This cover closes the two-cell battery bay on a toy robot's back. Children must not open it without a tool.

Datum: the recess's centreline, lower edge and seat.
- Recess: 34.3 mm wide, 66.8 mm high, 1.4 mm deep to the seat. The cover lies flush.
- Two pockets under the top rim, centred 13.3 mm either side: 3.6 mm wide, 2 mm deep below the seat, reaching 2.15 mm past the recess's edge. Inside the edge they run on for 3.1 mm, 1.4 mm deep.
- Two holes for captive 2.3 mm screws, 13.6 mm either side, 4.15 mm up. Each screw is waisted to 1.6 mm and kept on the cover by a 4.4 × 0.5 mm washer behind it, which lies in a sink 4.7 mm wide and 0.6 mm deep in the seat.
- A 3 × 3 mm switch knob passes through on the centreline, 4.55 mm up, and slides 3 mm sideways.
- The bay is 30.2 mm wide and runs from 9.4 to 65.5 mm up. Its two cells, up to 14.5 mm across, lie upright 7.45 mm either side, their axes 7.5 mm below the seat.
- Load: 20 N outward at the middle of a long edge.
- 100,000 a year.

The 20 N pull on a long edge decides this door. It is moulded in ABS, 34 × 66.5 × 1.4 mm, with 0.15 mm of gap all round.

**Stiffness.** A flat plate of that thickness has a second moment of about 8 mm⁴. Three ribs, 1.2 mm thick and 3.5 mm high, raise it to about 80, so the door bows a tenth as much. They stand beside and between the cells, where the round cells leave room.

**Top.** Two tabs, 3 mm wide, reach 1.7 mm past the edge into the pockets. The tab near the pull carries about 11 N, and meets the rim at most 0.6 mm past the door's edge, where its slope begins. It hangs under the door by a face 3 mm wide and 1.6 mm long, whose middle is 1.4 mm from there: 11/(3 × 1.6) + 11 × 1.4/(3 × 1.6²/6) = 14 MPa, which ABS bears. Their outer faces slope away toward the tip, so the door can swing in.

**Bottom.** Two 2.5 mm holes take the screws, so the door needs a tool. A 7 × 3.8 mm slot gives the knob its travel and 0.4 mm or more of play.

The model, in CadQuery:

```python
"""Battery door. It swings on two tabs under the recess's top rim, and a captive screw holds each lower corner.

Placed as on the robot: the recess's centreline is x = 0, its lower edge z = 111.65 and its seat y = 29.6; z is up and +y points out of the back.
"""

import cadquery as cq

CORE_DRAFT = 0.6  # degrees, on the ribs
LEFT, RIGHT = 1, -1
SCREW_HOLE_D = 2.5
DOOR_Y = 29.6
PACK_Y = 31
DOOR_W, DOOR_Z, DOOR_TAB_X, DOOR_TAB_W, DOOR_TAB_L = 34, (111.8, 178.3), 13.3, 3, 1.7
DOOR_RIB_X, DOOR_RIB_T, DOOR_RIB_H, DOOR_RIB_Z = 14.3, 1.2, 3.5, (121.6, 174.5)  # beside and between the cells
DOOR_SCREW = (13.6, 115.8)
SWITCH_AT = (0, 116.2)
SWITCH_TRAVEL = 3
KNOB_W = 3

seat = cq.Workplane("XZ", origin=(0, DOOR_Y, 0))  # sketches in (x, z) that rise toward -y
back = cq.Workplane("ZX", origin=(0, PACK_Y, 0))  # sketches in (z, x) that rise toward +y

door = (
    seat.center(0, sum(DOOR_Z) / 2)
    .rect(DOOR_W, DOOR_Z[1] - DOOR_Z[0])
    .extrude(DOOR_Y - PACK_Y)
    .edges("|Y")
    .fillet(1.5)
)

tab = [
    (DOOR_Y, DOOR_Z[1] - 1.6),
    (DOOR_Y - 1.2, DOOR_Z[1] - 1.6),
    (DOOR_Y - 1.2, DOOR_Z[1] + DOOR_TAB_L),
    (DOOR_Y - .35, DOOR_Z[1] + DOOR_TAB_L),
    (DOOR_Y - .05, DOOR_Z[1] + .6),
    (DOOR_Y - .05, DOOR_Z[1]),
    (DOOR_Y, DOOR_Z[1]),
]
for side in (LEFT, RIGHT):
    door = door.union(
        cq.Workplane("YZ", origin=(side * DOOR_TAB_X, 0, 0))
        .polyline(tab)
        .close()
        .extrude(DOOR_TAB_W / 2, both=True)
    )

ribs = (
    seat.pushPoints([(x, sum(DOOR_RIB_Z) / 2) for x in (-DOOR_RIB_X, 0, DOOR_RIB_X)])
    .rect(DOOR_RIB_T, DOOR_RIB_Z[1] - DOOR_RIB_Z[0])
    .extrude(DOOR_RIB_H, taper=CORE_DRAFT)
)
door = door.union(ribs)

# the switch knob's slot
door = (
    door.copyWorkplane(back)
    .moveTo(SWITCH_AT[1], SWITCH_AT[0])
    .rect(KNOB_W + .8, KNOB_W + SWITCH_TRAVEL + 1)
    .cutThruAll()
)

# screw holes, each with a lead-in chamfer at its mouth
door = (
    door.copyWorkplane(back)
    .pushPoints([(DOOR_SCREW[1], side * DOOR_SCREW[0]) for side in (LEFT, RIGHT)])
    .cskHole(SCREW_HOLE_D, SCREW_HOLE_D + 2 * .15, 90)
)

result = door
```
